The gantry beam of a router is a steel tube, and its cables turn from the upright into it near each end. A fitter has to guide them round that corner. This piece finishes the tube's end.

Datum: the tube's middle.

- Tube: 150 mm wide, 250 mm high, 8 mm wall, 12 mm outer corner radius. The piece is welded to its end face.
- The cables enter through a 50 mm hole in the tube's underside, about 110 mm from the end.
- Access is closed by a sheet cover of 130 x 210 mm with four M5 screws, at 55 mm to each side and 95 mm up and down. The screws reach up to 6 mm into the beam.
- No load beyond keeping the tube's end in shape. Dust must stay out.
- The beam is stress relieved after welding.
- 200 a year, two on each machine.

A hand has to pass, so the opening decides the shape. I cut it 90 x 170 mm with 15 mm corner radii, which lets a hand with a cable through to the bend. Left as the laser cuts them, the opening's edges would be sharp and cut hand and cable, so both are rounded to 1 mm. The cover overlaps the opening by 20 mm all round, 19 mm of it flat on the plate, and keeps the dust out.

What remains is a frame 30 mm wide at the sides and 40 mm above and below. It holds the thin tube's end in shape, and its outline follows the tube's 150 x 250 mm with the same 12 mm corners.

S235 plate, 5 mm thick, welds well to the tube and gives an M5 thread six turns, so no nuts are needed inside. The screw tips stand 9.5 mm clear of the tube's wall.

The plate is laser-cut with its opening, whose edges are rounded before welding, while both are easy to reach. The four threads follow after welding and stress relief, so that heat and spatter cannot spoil them.

The model, in FreeCAD:

```python
"""Beam cap. The origin is the tube's middle, on its end face; on the machine y points up, and z out of the tube."""

import FreeCAD as App
import Part
from FreeCAD import Vector

BOTH = (1, -1)


def corners(x, y):
    return [(a * x, b * y) for a in BOTH for b in BOTH]


BEAM_H = 250
BEAM_D = 150
BEAM_WALL = 8
BEAM_CAP_T = 5
HAND_HOLE = (90, 170)
HAND_HOLE_ROUND = 1  # on both edges, for hand and cables; made before welding
HAND_COVER_HOLES = corners(55, 95)


def rounded(w, h, r, t):
    block = Part.makeBox(w, h, t, Vector(-w / 2, -h / 2, 0))
    upright = [e for e in block.Edges if abs(e.CenterOfMass.z - t / 2) < 0.01]
    return block.makeFillet(r, upright)


def tube_radius(wall):
    return 1.5 * wall


cap = rounded(BEAM_D, BEAM_H, tube_radius(BEAM_WALL), BEAM_CAP_T)
cap = cap.cut(rounded(*HAND_HOLE, 15, BEAM_CAP_T))

hand_hole_edges = []
for edge in cap.Edges:
    c = edge.CenterOfMass
    at_hole = abs(c.x) < HAND_HOLE[0] / 2 + 0.01 and abs(c.y) < HAND_HOLE[1] / 2 + 0.01
    on_face = abs(c.z) < 0.01 or abs(c.z - BEAM_CAP_T) < 0.01
    if at_hole and on_face:
        hand_hole_edges.append(edge)
cap = cap.makeFillet(HAND_HOLE_ROUND, hand_hole_edges)

for x, y in HAND_COVER_HOLES:
    cap = cap.cut(Part.makeCylinder(5 / 2, BEAM_CAP_T, Vector(x, y, 0)))

result = cap
Part.show(result)
```
